A blue marker light sits in the left shoulder of a sweeper robot, so that people in the aisle see it coming. The opening in the top cover exists; please fill it.

Datum: floor (z), the bumper's switch just behind the bumper's face (y), centre plane (x).
- Opening, seen from the side: a trapezium from y 127.5 to 252 at z 410, and from 140 to 243 at z 424.4, upper corners rounded by 6. These sizes hold at x 205, with 0.05 more all round; outward it narrows by 0.6 degrees a side. It is open below, at the cover's lower edge.
- The cover's skin curves through it; at y 190 it slopes from about x 255 at z 407 to 242 at z 424. The light must be flush with it.
- Lamp: one 5 mm LED with a 5.8 mm flange, pointing outward along x at y 190, z 416.5. Its flange's outer face is at x 234.

The whole strip should glow, not a dot. Racking scrapes the shoulder now and then, and the cover is wiped with cleaners. 3,000 a year.

Scrapes and a single lamp decide this one. Polycarbonate survives the knocks, but ammonia, solvents and strong alkalis craze it, so the manual must call for neutral cleaners. A diffusing grade softens an LED's light but does not carry it along the strip: at the brief's place the one LED's tip would stand less than 3 mm behind the wall, with the ends 62 mm away, and the light would show a spot some 20 mm wide and not a glowing strip. So a row is asked of the lamp's designer in its stead: eleven flat wide-angle LEDs, 10 mm apart on a straight white board, at 5 mA each or 55 mA in all from the robot's 5 V. They stand 10 to 13 mm behind the wall, which between two of them gets at most some 5% less light than in front of one. At the strip's ends the direct light is about a third of that in the middle; how evenly it glows toward the ends remains to be tested.

The light is a curved strip, about 123 mm long and 14 high, moulded 3 mm thick. Its outer face continues the cover's skin, so no edge stands up to catch a rack. The ends and edges taper by 0.6 degrees outward, which lets it leave the mould. It fits its opening with 0.05 mm of room for the adhesive at its ends and top; its lower edge is free.

Behind the strip stands a frame along the opening's outline, 1.5 mm thick: half the wall, so that it hardly marks the outer face. Its back edge is cut straight, 12 degrees off the y axis, through x 230 at y 190, and the LEDs' board lands on it. The lamp is thus aimed by the same moulding. The board is 1.6 mm thick and 0.5 mm smaller than the frame all round, with its row at z 416.5 and the middle LED at y 192. A bead of adhesive holds it and keeps dust out, and it needs no bracket of its own. The light goes in from inside the cover, since it and its opening both narrow outward.

CAD program (CadQuery, mm):

```python
"""Left light."""

import cadquery as cq

EAST, UP = cq.Vector(1, 0, 0), cq.Vector(0, 0, 1)
WALL = 3


def fair(half):
    """A fair curve across the centre plane from the control points of its left half, closed by a chord."""
    points = [cq.Vector(-p.x, p.y, p.z) for p in half[:0:-1]] + half
    spans = len(points) - 3
    knots = [points[0]]
    for i in range(1, spans):
        a, b, c = points[i : i + 3]
        low, high = max(i - 2, 0), min(i + 2, spans)
        before = a + (b - a) * ((i - low) / (i + 1 - low))
        after = b + (c - b) * (1 / (high - i + 1))
        knots.append((before + after) * 0.5)
    knots.append(points[-1])
    curve = cq.Edge.makeSpline(
        knots,
        tangents=[(points[1] - points[0]) * 3, (points[-1] - points[-2]) * 3],
        parameters=[float(i) for i in range(spans + 1)],
        scale=False,
    )
    return cq.Wire.assembleEdges([curve, cq.Edge.makeLine(points[-1], points[0])])


def hull(lines, wall=0.0, blends=()):
    """A symmetric solid spanned between character lines, listed from the lowest up; the first and last are level.
    wall: the room inside a shell that thick, under a top as thick. blends: (line, share) rounds that crease."""
    net = [[cq.Vector(*p) for p in line] for line in lines]

    def inward(j, i):
        row = net[j]
        if i == 0:
            along = EAST
        else:
            along = (row[i] - row[i - 1]).normalized()
            if i + 1 < len(row):
                along = along + (row[i + 1] - row[i]).normalized()
        normals = [(net[k + 1][i] - net[k][i]).cross(along).normalized() for k in (j - 1, j) if 0 <= k < len(net) - 1]
        if j == 0:
            level = cq.Vector(normals[0].x, normals[0].y, 0)
            return level * (1 / level.dot(level))
        a, b = (*normals, UP * -1)[:2]
        return (a + b) * (1 / (1 + a.dot(b)))

    net = [[p + inward(j, i) * wall for i, p in enumerate(row)] for j, row in enumerate(net)]
    bands, last = [], net[0]
    for j, row in enumerate(net[1:], 1):
        share = dict(blends).get(j)
        if share:
            below = [p + (q - p) * share for p, q in zip(row, net[j - 1])]
            above = [p + (q - p).normalized() * min((b - p).Length, 0.8 * (q - p).Length) for p, q, b in zip(row, net[j + 1], below)]
            bands += [[last, below], [below, [(a + p * 2 + b) * 0.25 for a, p, b in zip(above, row, below)], above]]
            last = above
        else:
            bands.append([last, row])
            last = row
    faces = [cq.Face.makeFromWires(fair(net[0])), cq.Face.makeFromWires(fair(net[-1]))]
    for band in bands:
        faces += cq.Solid.makeLoft([fair(row) for row in band], len(band) == 2).Faces()
    return cq.Solid.makeSolid(cq.Shell.makeShell(faces))


def line(plan, heights):
    """A character line from its plan and its heights (one for all, or one for each point)."""
    return [(*p, z) for p, z in zip(plan, heights if isinstance(heights, list) else [heights] * len(plan))]


WAIST, DECK = 410, 447  # top of the nose and side shells; top of the decks
COVER_RIM = [(0, 52), (24, 52), (48, 53), (72, 56), (98, 60), (124, 64), (165, 72), (201, 83), (223, 97), (235, 114), (242, 132), (253, 175), (263, 240), (267, 300), (268, 440)]
COVER_RIM_Z = [438, 438, 438, 427, 412, 407, 407, 407, 407, 407, 407, 407, 407, 407, 407]
COVER_CROWN = [(0, 85), (24, 85), (48, 87), (72, 92), (96, 98), (120, 102), (154, 108), (182, 117), (200, 129), (211, 143), (218, 159), (229, 194), (239, 247), (243, 302), (244, 440)]
COVER_FLAT = [(0, 150), (20, 150), (40, 150), (60, 151), (80, 152), (100, 154), (124, 158), (146, 163), (163, 170), (175, 179), (183, 191), (194, 215), (204, 255), (208, 304), (209, 440)]
COVER_LINES = [line([(x * 1.004, y - 1) for x, y in COVER_RIM], 398), line(COVER_RIM, COVER_RIM_Z), line(COVER_CROWN, [445, 445, 445, 444] + [443] * 11), line(COVER_FLAT, DECK)]


def cover_body(wall=0.0):
    return cq.Workplane(obj=hull(COVER_LINES, wall, ((2, 0.6),)))


SHOULDER_LIGHT = [(127.5, WAIST), (140, 424.4), (243, 424.4), (252, WAIST)]
FRAME_T = 1.5  # of the frame behind the strip
BOARD_ROOM = [(200, 120), (215, 120), (245, 260), (200, 260)]  # seen from above; the LEDs' board lands on the frame along its slanting side


def make_left_light():
    profile = cq.Wire.makePolygon([cq.Vector(205, y, z) for y, z in SHOULDER_LIGHT], close=True)
    profile = profile.fillet(6, [v for v in profile.Vertices() if v.Z > 420])

    strip = cq.Workplane("YZ", origin=(205, 0, 0)).add(profile).toPending().extrude(65, taper=0.6)
    room = (
        cq.Workplane("YZ", origin=(205, 0, 0))
        .add(profile)
        .toPending()
        .offset2D(-FRAME_T)
        .extrude(65, taper=0.6)
    )
    board_room = cq.Workplane("XY", origin=(0, 0, 400)).polyline(BOARD_ROOM).close().extrude(30)

    return (
        strip.intersect(cover_body())
        .cut(board_room)
        .cut(cover_body(WALL).intersect(room))  # the frame stays round it
    )


result = make_left_light()
```
